Each of a router's six legs is an open pair of steel plates, 620 mm apart over their outer faces, with valves and cables behind them. Design the cover that closes a leg from the front and comes off for service. Each plate has two M5 threads in its outer face, 65 mm behind its front edge, at 150 and 520 mm above the floor. A beam passes over the leg with its underside at 600 mm; below, leave at least 40 mm to the floor for cleaning. The cover carries no load but gets knocked by feet and trolleys, and it is the part of the bed that people see most. Make 600 a year.

A U-shaped sheet slipped over the leg from the front needs no frame and comes off with four screws. I laser it from 2 mm DC01, bend it twice and powder-coat it.

It is 624 mm wide, so its sides lie flat on the leg's plates. It is 543 mm high and hangs from 55 to 598 mm above the floor, 2 mm under the beam.

People walk past, so the front corners are round, with 25 mm outside radius. The front face stands 27 mm ahead of the plates' edges. The bends thus end 2 mm before the plates begin, and the sides can lie flat from there on.

The sides are 130 mm deep, which carries them 38 mm past the screws. The screws go in from the sides, through 5.5 mm holes, so the front stays plain.

CAD program (CadQuery, mm):

```python
"""Pedestal cover, from the middle of its front face's lower edge, which is 55 above the floor and 27 ahead of the leg's plates; y runs back into the leg. PEDESTAL_Y and PEDESTAL_SCREW_Y count forward from the machine's middle."""

import cadquery as cq

CLEAR = {3: 3.4, 4: 4.5, 5: 5.5, 6: 6.6, 8: 9, 10: 11}  # clearance holes
SKIN = 2
LEG_W = 620
PEDESTAL_Y, PEDESTAL_D, PEDESTAL_R, PEDESTAL_Z0, PEDESTAL_H = 1092, 130, 23, 55, 543
PEDESTAL_SCREW_Y, PEDESTAL_SCREW_Z = 1000, (150, 520)


def make_pedestal_cover():
    half = LEG_W / 2 + SKIN
    cover = (
        cq.Workplane("XY")
        .box(2 * half, PEDESTAL_D, PEDESTAL_H, centered=(True, False, False))
        .edges("|Z and <Y")
        .fillet(PEDESTAL_R + SKIN)
        .faces(">Y or >Z or <Z")
        .shell(-SKIN)
    )
    holes = (
        cq.Workplane("YZ", origin=(-half, 0, 0))
        .pushPoints([(PEDESTAL_Y - PEDESTAL_SCREW_Y, z - PEDESTAL_Z0) for z in PEDESTAL_SCREW_Z])
        .circle(CLEAR[5] / 2)
        .extrude(2 * half)
    )
    return cover.cut(holes)


result = make_pedestal_cover()
```
